- Hinge pin of a mast that folds by hand through 93°, held by friction wherever it is left.
- The stack on it, measured from the seat for its fixed end: disc with 10 mm reamed bore, 0–10; friction lining, 10–11.5; mast's dry bush of 10.03 bore, 11.5–25.5; second lining, 25.5–27; knuckle wall with 10 mm reamed bore, 27–31.5; two disc springs of 12.2 bore, 31.5–34.8; washer of 5.3 bore, 34.8–36.8.
- The fixed end lies in a recess of 13 mm diameter, 3.5 deep, and must not stand out.
- The pin draws the stack together with 2.8 kN, set and reset from the washer's side.
- Cross load at the bush: 1,150 N.
- No grease; 400 pins a year.

Two jobs set the shape: a smooth journal for a dry bush, and a tie rod for the springs. Turned 303 stainless does both, and needs no plating that could wear off.

The shank is 9.96 mm, a slip fit that goes in by hand. A 12.5 × 3 mm head sits inside the recess. The shank ends at 32.5 mm, past the knuckle wall but 2.3 mm short of the washer, so an M5 screw in its end always presses the springs and never bottoms on the pin. A 1.6 mm slot in the head takes a blade, which holds the pin while that screw is turned.

The thread is 14 mm deep and hollows the pin under the bush. On that section 2.8 kN gives 48 MPa, and bending from 1,150 N, with the pin held at the middle of the disc's and the wall's bores, adds about 54 MPa. The 102 MPa in all is about half the yield of annealed 303.

CAD program (CadQuery, mm):

```python
"""Fold pin. It slides in to its head, and a screw in its other end draws the friction pack together."""

from math import radians, tan
import cadquery as cq

LEAD_IN = 0.6
PIN_D = 10
PIN_HEAD = (12.5, 3)
PIN_SLOT = 1.6
PIN_L = 32.5
PITCH = {2: 0.4, 2.5: 0.45, 3: 0.5, 4: 0.7, 5: 0.8, 6: 1, 8: 1.25}
POINT = 1 / tan(radians(59))  # height of a drill's point, in radii


def tapped(size, depth):
    """A blind tapped hole with its drilled core, going down from the origin."""
    core = size - PITCH[size]
    drilled_depth = depth + 2 * PITCH[size]
    return (
        cq.Workplane("XZ")
        .polyline([
            (0, 0),
            (size / 2, 0),
            (size / 2, -depth),
            (core / 2, -depth),
            (core / 2, -drilled_depth),
            (0, -drilled_depth - core / 2 * POINT),
        ])
        .close()
        .revolve(360, (0, 0), (0, 1))
    )


PIN_R = PIN_D / 2 - 0.02
PIN_PROFILE = [(PIN_R - LEAD_IN, PIN_L), (PIN_R, PIN_L - LEAD_IN), (PIN_R, 0), (PIN_HEAD[0] / 2, 0), (PIN_HEAD[0] / 2, -PIN_HEAD[1])]

pin = (
    cq.Workplane("XZ")
    .polyline([(0, PIN_L), *PIN_PROFILE, (0, -PIN_HEAD[1])])
    .close()
    .revolve(360, (0, 0), (0, 1))
)

# a blade holds it here
slot = (
    cq.Workplane("XY", origin=(0, 0, -PIN_HEAD[1]))
    .rect(2 * PIN_HEAD[0], PIN_SLOT)
    .extrude(PIN_SLOT)
)
fold_screw = tapped(5, 14).translate((0, 0, PIN_L))

result = pin.cut(slot).cut(fold_screw)
```
